The thumb of a demonstration hand is swung by hand and has to stay where it is left. This part lies in its pivot, between a fixed nylon shelf and the nylon thumb base that turns above it.

Requirements, measured from the pivot's axis:
- The pivot is a 6.5 mm shoulder screw. The two faces stand 1 mm apart.
- A lug rises from the shelf through this gap, from 4.7 to 8.7 mm out and over 60° of arc. It also stops the swing, so it can't move.
- The lug runs in a groove in the thumb base's face, from 4.4 to 9 mm out and over 131° of arc.
- The shelf's seat has a radius of 10 mm.
- A spring presses the faces together with 98 N.
- A push of 4 N on the thumb, 70 mm out, must not turn it: at least 0.3 N·m.
- The swing is 70°, and sliding should happen on one face only.
- Dry, indoors; ten a year.

Holding torque is force times friction times radius, and the force is given. Nylon on nylon would slip too easily, so I choose NBR rubber and take 0.6 for its friction on nylon. A ring from 3.4 to 9.5 mm radius has a mean friction radius of 6.9 mm: 98 N x 0.6 x 6.9 mm = 0.41 N·m, against the 0.3 asked. The friction value is to be tested on the first pieces.

The lug stands in the way of a full ring. I leave the ring open over 62°, which lets the lug through with 1° to spare on each side. The same gap keeps the rubber from turning with the thumb, so only its upper face slides.

The ring still has about 205 mm². The lug's groove always lies over some 69° of it, or 37 mm², so at most 168 mm² bear on the upper face, which puts the pressure there near 0.6 MPa. The middle of the groove lies close to the mean friction radius, so the groove hardly changes the holding torque. The ring is cut by laser from 1 mm sheet. The bore of 6.8 mm clears the shoulder screw.

CAD program (FreeCAD, mm):

```python
"""Friction washer. An open ring: the shelf's lug stands in its gap and keeps it from turning."""

import FreeCAD as App
import Part
from FreeCAD import Vector

SLIP = 0.3
PIVOT_D = 6.5
FRICTION_D, FRICTION_T = 19, 1
LUG_ANGLE = (115, 175)
WASHER_R, WASHER_ANGLE = ((PIVOT_D + SLIP) / 2, FRICTION_D / 2), (LUG_ANGLE[1] + 1, LUG_ANGLE[0] + 359)
r = WASHER_R
angle = WASHER_ANGLE

part = Part.makeCylinder(r[1], FRICTION_T, Vector(0, 0, 0), Vector(0, 0, 1), angle[1] - angle[0])
part = part.cut(Part.makeCylinder(r[0], FRICTION_T)).removeSplitter()

result = part.rotated(Vector(0, 0, 0), Vector(0, 0, 1), angle[0])
Part.show(result)
```
